Wanted: the outer support for a pivoting oil cylinder on a robot's column. It is fitted after the cylinder, and must come off again for service.

- Datum: the middle of a flat, upright pad on the column, 136 mm wide and 54 mm high.
- The pad has two M16 threads 16 mm either side of the datum, and two 20 mm hardened dowels 45 mm either side, all on the level line through it.
- The cylinder's pin is 40 mm across where this part holds it. Its axis is square to the pad, 186 mm above the datum and 16 mm to the rear.
- The pin's flange is held by four M8 screws on a 60 mm circle, at 45 degrees to the level.
- Load: up to 36.5 kN on the pin, within 22 degrees of level and parallel to the pad.
- Outdoors; 1,500 a year.

The load acts 186 mm above the fixings, so the foot must resist 36.5 × 0.186 = 6.8 kN m. Screws in clearance holes would slip under that. The two dowels take it instead, with 6.8/0.09 = 75 kN each. Each also takes half of the load itself, 18 kN; together that makes 81 kN at most, with the load some 15 degrees off level. On 25.4 mm of plate this presses with 81,000/(20 × 25.4) = 159 MPa, which S355 bears.

The part is a flat profile cut from plate, with the dowel and pin holes bored afterwards. The foot is 138 mm wide at the row of holes. There, at its weakest section, bending reaches about 144 MPa.

The pin's bore is 40 mm, and the four M8 threads beside it are 18 mm deep, so the pin is held without nuts behind the plate. The plate runs on 112 mm above the pin and has a 17.5 mm hole there. It is powder-coated.

CAD program (CadQuery, mm):

```python
"""Balancer ear. The origin is the datum, on the face that bears on the pad; X points to the rear, Y down, Z away from the column."""

import cadquery as cq

LEAD_IN = 0.5
SLAB = 25.4
PITCH = {3: 0.5, 4: 0.7, 5: 0.8, 6: 1, 8: 1.25, 10: 1.5, 12: 1.75, 16: 2, 20: 2.5, 24: 3}
CLEAR = {3: 3.4, 4: 4.5, 5: 5.5, 6: 6.6, 8: 9, 10: 11, 12: 13.5, 16: 17.5, 20: 22, 24: 25}

BALANCER_PIVOT = (330, 652)
EAR_LEAD = 16  # the ear's foot lies so far ahead of its pin
EAR_SCREWS, EAR_DOWELS, EAR_HALF = (-16, 16), (-45, 45), 68
EAR_RISE = 466 - BALANCER_PIVOT[1]
EAR_PIN = (EAR_LEAD, EAR_RISE, SLAB)

corners = [
    (-EAR_HALF - 4, 30),
    (EAR_HALF + 4, 30),
    *((EAR_LEAD + x, EAR_RISE - y) for x, y in ((50, 20), (34, 112), (-34, 112), (-50, 20))),
]
ear = (
    cq.Workplane("XY")
    .polyline(corners).close()
    .extrude(SLAB)
    .edges("|Z and (not >Y) and (not <Y)").fillet(60)
    .edges("|Z and >Y").fillet(14)
    .edges("|Z and <Y").fillet(26)
)

# dowel bores
ear = (
    ear.faces(">Z").workplane(origin=(0, 0, SLAB))
    .pushPoints([(x, 0) for x in EAR_DOWELS])
    .cskHole(20.02, 20.02 + 2 * LEAD_IN, 90)
)

# pin bore
ear = ear.faces(">Z").workplane(origin=EAR_PIN).cskHole(40, 40 + 2 * LEAD_IN, 90)

# screws
ear = (
    ear.faces(">Z").workplane(origin=(0, 0, SLAB))
    .pushPoints([*((x, 0) for x in EAR_SCREWS), (EAR_LEAD, EAR_RISE - 80)])
    .hole(CLEAR[16])
)

# pin screws: M8, tapped 18 deep
ear = (
    ear.faces(">Z").workplane(origin=EAR_PIN)
    .polarArray(30, 45, 360, 4)
    .cboreHole(round(8 - PITCH[8] + 0.01, 1), 8, 18)
)

result = ear
```
